Motor wires, bundled 13 mm thick, rise through the turning waist of a robot and must not touch the reducer's spinning input. Design the guard between them. It hangs from the turret's roof, where a 32 mm bore goes right through 20 mm of iron. The input is a hollow shaft with a 35 mm hole, and its ends lie 9 and 78 mm below the roof. It turns at up to about 900 rpm. A V-ring for a 32 mm shaft, 6 mm high, must sit on the guard and seal against the input's upper end, because there is grease around it. The wires twist by 170° each way. One goes into each robot, 300 a year.

Between wires and spinning steel I want something smooth that won't chafe insulation, so the guard is acetal, turned from rod. At 32 mm outside it leaves 1.5 mm all round in the 35 mm hole. The bore is 25 mm, a drill size, since a boring bar would have to reach through 117 mm. The wires fill about (13 / 25)² = 27% of it and can twist freely.

The top 22 mm is 0.09 mm oversize and presses into the roof, with its last 2 mm standing out above. A collar 38 mm across and 3 mm thick stops it there and backs the V-ring, which then ends 9 mm below the roof, just at the input's face. The tube runs on to 95 mm below the roof, 17 mm past the input's lower end, so the wires leave it well clear of the input. All open edges have a 1 mm chamfer, which protects the wires at both mouths.

CAD program (build123d, mm):

```python
"""Waist cable tube, upright with its lower end at z = 0; the underside of the roof is at z = 95."""

import math
from typing import NamedTuple
from build123d import *

RISE = 9  # how far above a machined face the cutter clears
LEAD_IN = 0.5
PITCH = {3: 0.5, 4: 0.7, 5: 0.8, 6: 1, 8: 1.25, 10: 1.5, 12: 1.75, 16: 2, 20: 1.5}  # M20 is the fine thread
WAYS = {"+X": Vector(1, 0, 0), "-X": Vector(-1, 0, 0), "+Y": Vector(0, 1, 0), "-Y": Vector(0, -1, 0), "+Z": Vector(0, 0, 1), "-Z": Vector(0, 0, -1)}
ORIGIN = (0, 0, 0)


def facing(point, way):
    """The plane through a point that looks along an axis."""
    return Plane(point, x_dir=WAYS["+Y" if "X" in way else "+X"], z_dir=WAYS[way])


def seat(point, way, turn=0):
    """The place of a piece whose own z lies along way."""
    return facing(point, way).location * Rot(0, 0, turn)


def machine(cuts):
    """Takes machined features out of the part that is being built."""
    cutters = []
    for cut in cuts:
        above = RISE if cut.kind in ("face", "spot") else 0
        if isinstance(cut.size, tuple):
            with BuildSketch(*[facing(p, cut.way).offset(-cut.depth) for p in cut.points]) as floor:
                RectangleRounded(*cut.size)
            cutters += [Solid.extrude(face, WAYS[cut.way] * (cut.depth + above)) for face in floor.sketch.faces()]
            continue
        r = cut.size / 2
        wall = [(r, above), (r, -cut.depth), (0, -cut.depth)]
        if cut.kind in ("seat", "way"):
            wall[:1] = [(r + LEAD_IN, 0), (r, -LEAD_IN)]
        if cut.kind == "tap":
            minor, end = r - PITCH[cut.size] / 2, -cut.depth - 2 * PITCH[cut.size]
            wall[2:] = [(minor, -cut.depth), (minor, end), (0, end - minor * math.tan(math.radians(20)))]
        half = Face(Wire.make_polygon([(x, 0, z) for x, z in [(0, above), *wall]]))
        cutters += [seat(p, cut.way) * Solid.revolve(half, 360, Axis.Z) for p in cut.points]
    if cutters:
        add(cutters, mode=Mode.SUBTRACT)


def outline(corners, plane=Plane.XY):
    """A sketch through corners (u, v) or (u, v, radius)."""
    with BuildSketch(plane) as sketch:
        with BuildLine():
            Polyline(*[c[:2] for c in corners], close=True)
        make_face()
        for corner in corners:
            if len(corner) > 2:
                fillet(sketch.vertices().sort_by_distance((*corner[:2], 0))[0], corner[2])
    return sketch.sketch


def spun(point, way, corners, mode=Mode.ADD):
    """A body of revolution about way, through corners (radius, height) or (radius, height, fillet)."""
    plane = facing(point, way)
    revolve(outline(corners, Plane(point, x_dir=plane.x_dir, z_dir=-plane.y_dir)), Axis(point, WAYS[way]), mode=mode)


class Turned(NamedTuple):
    """A round piece along z from 0: steps of (diameter, length) outside and inside."""

    outside: list
    inside: list = []
    edge: float = LEAD_IN

    @property
    def length(self):
        return sum(length for _, length in self.outside)

    def contour(self, steps, out):
        """Corners (radius, z) of one side, each outer edge chamfered; out is 1 outside and -1 in the bore."""
        corners, z = [], 0
        for k, (d, length) in enumerate(steps):
            r, broken = d / 2, d / 2 - out * self.edge
            corners += [(broken, z), (r, z + self.edge)] if k == 0 or out * (d - steps[k - 1][0]) > 0 else [(r, z)]
            z += length
            corners += [(r, z - self.edge), (broken, z)] if k == len(steps) - 1 or out * (d - steps[k + 1][0]) > 0 else [(r, z)]
        return corners


def turn(piece):
    bore = piece.contour(piece.inside, -1) or [(0, 0), (0, piece.length)]
    spun(ORIGIN, "+Z", piece.contour(piece.outside, 1) + bore[::-1])


WAIST_TUBE_D, WAIST_TUBE_BORE, WAIST_TUBE_COLLAR = 32, 25, 38  # the tube passes the reducer's centre hole and carries a V-ring V-32A
TUBE_PRESS = 0.09  # the tube is also trapped by its collar, over a V-ring
WAIST_TUBE = Turned([(WAIST_TUBE_D, 92), (WAIST_TUBE_COLLAR, 3), (WAIST_TUBE_D + TUBE_PRESS, 22)], [(WAIST_TUBE_BORE, 117)], 1)
blank = WAIST_TUBE
cuts = ()

with BuildPart() as piece:
    turn(blank)
    machine(cuts)

result = piece.part
```
